- Holds a frameless motor's stator and the rotor's rear bearing in a small robot joint.
- Datum: the joint's axis and the face against the front bearing plate; depths run backward from it, angles are seen about the output direction.
- Stator: 34.96 mm across, bore 22, depth 5 to 15. Its rear windings, 24.5 to 32 across, reach depth 17.5 and need 0.75 mm of air.
- Rotor: 0.4 mm of air to the stator.
- Rear bearing: 15 × 21 × 4, depth 15.5 to 19.5, free to slide; a spring washer needs 0.6 mm behind it.
- Joint housing: bore 50. Four M2.5 screws on a 44 circle, the first at 22.5°, come from behind with heads 4.5 across.
- A turning magnet, 18 across, begins at depth 21.4.
- Circuit board: 46 across, 2.5 mm behind the part, with three M2 screws on a 31 circle from 0°. The motor's plugs must pass at 60°.
- 15 a year.

With 0.4 mm of air round the rotor, stator and bearing must sit on one axis, and that axis must come from the housing. A turned can in aluminium 7075-T6 carries all three diameters and leads the stator's heat away.

The flange is 49.98 mm across in the 50 mm bore and 3 mm thick. Behind it the can is 38.5 mm outside, so the screw heads pass by 0.5 mm. The stator is bonded in a 35 mm bore and stops on a ledge 0.75 mm wide. That is all that remains, since the pocket for the windings reaches out to 33.5 mm.

The bearing seat is 21.016 mm, a sliding fit, so the washer can preload the rotor. The rear opening of 19 mm clears the magnet.

Three M2 threads for the board run 4.25 mm through the floor into the pocket. A notch 10 mm wide at 60° lets the motor's plugs through. The can is anodised, with its fits masked.

The model, in OpenSCAD:

```openscad
// Small motor can. z runs along the joint's axis toward the output; the face against the front bearing plate is at z = -10, so a depth d lies at z = -10 - d.

$fn = 192;
eps = 0.01;

BEARING_SLIP = 0.016;
WAVE_GAP = 0.6;

spline = 50;
spline_pcd = 44;
screws = 4;
stator = [35, 22];
coil = [24.5, 32, 2.5];   // inside, outside, head
can = 38.5;

CAN_FLANGE = -13;
PLATE_BACK = -10;
STATOR_Z = [-25, -15];    // the stator's length is that of its laminations
CAN_BACK = -32.5;
COIL_GAP = 0.75;
ROTOR_BEARING = [15, 21, 4];   // 6702-2RS
ROTOR_BEARING_ZS = [-14.5, -29.5];
SPLINE_START = 22.5;
PILOT_PLAY = 0.02;
CAN_MOUTH = 19;
DRIVE_BOARD_PCD = 31;
DRIVE_BOARD_SCREWS = 3;

// in the can, for the motor's plugs: its width, the radius where the centre of its round inner end lies, and how far it runs up the stator's seat
LEAD_NOTCH = 10;
LEAD_NOTCH_R = 18.6;
LEAD_NOTCH_UP = 2.5;
LEAD_SIDE = 60;           // angle where the motor's leads come out

SCREW_HOLE = 2.7;
BOARD_THREAD = 2;

// The room for the rear coil head: bore, outside and floor. Outside it stays a narrow ledge for the laminations.
pocket_bore = coil[0] - 2 * COIL_GAP;
pocket_outside = coil[1] + 2 * COIL_GAP;
pocket_floor = STATOR_Z[0] - coil[2] - COIL_GAP;

function xy(p) = [p[0], p[1]];
function toward(a, b, c) = xy(a) + c * (xy(b) - xy(a)) / norm(xy(b) - xy(a));

// A closed outline with each corner [a, b, c] chamfered by c.
function broken(corners) = let (n = len(corners)) [
    for (i = [0 : n - 1])
        let (here = corners[i], before = corners[(i + n - 1) % n], after = corners[(i + 1) % n])
        each len(here) > 2
            ? [toward(here, before, here[2]), toward(here, after, here[2])]
            : [here]
];

module polar(pcd, count, z, start = 0) {
    for (k = [0 : count - 1])
        rotate([0, 0, start + 360 * k / count])
            translate([pcd / 2, 0, z])
                children();
}

// The rear bearing floats in it, on a wave washer.
module can_body() {
    seat_r = (ROTOR_BEARING[1] + BEARING_SLIP) / 2;
    rear = ROTOR_BEARING_ZS[1] - WAVE_GAP;
    shoulder = STATOR_Z[0];
    rim = (spline - PILOT_PLAY) / 2;

    rotate_extrude()
        polygon(broken([
            [CAN_MOUTH / 2, CAN_BACK],
            [can / 2, CAN_BACK, 0.4],
            [can / 2, CAN_FLANGE],
            [rim, CAN_FLANGE, 0.2],
            [rim, PLATE_BACK, 0.2],
            [stator[0] / 2, PLATE_BACK, 0.3],
            [stator[0] / 2, shoulder],
            [stator[1] / 2 + 2, shoulder],
            [stator[1] / 2 + 2, shoulder - 0.5],
            [seat_r, shoulder - 0.5, 0.3],
            [seat_r, rear],
            [CAN_MOUTH / 2, rear]
        ]));
}

module coil_pocket() {
    rotate_extrude()
        translate([pocket_bore / 2, pocket_floor])
            square([(pocket_outside - pocket_bore) / 2, STATOR_Z[0] - pocket_floor + eps]);
}

module lead_notch() {
    rotate([0, 0, LEAD_SIDE])
        translate([0, 0, CAN_BACK - eps])
            linear_extrude(STATOR_Z[0] + LEAD_NOTCH_UP - CAN_BACK + eps)
                hull()
                    for (x = [LEAD_NOTCH_R, can])
                        translate([x, 0])
                            circle(d = LEAD_NOTCH);
}

difference() {
    can_body();
    coil_pocket();

    // spline screws
    polar(spline_pcd, screws, CAN_FLANGE - eps, SPLINE_START)
        cylinder(d = SCREW_HOLE, h = PLATE_BACK - CAN_FLANGE + 2 * eps);

    // drive board screws
    polar(DRIVE_BOARD_PCD, DRIVE_BOARD_SCREWS, CAN_BACK - eps)
        cylinder(d = BOARD_THREAD, h = pocket_floor - CAN_BACK + 2 * eps);

    lead_notch();
}
```
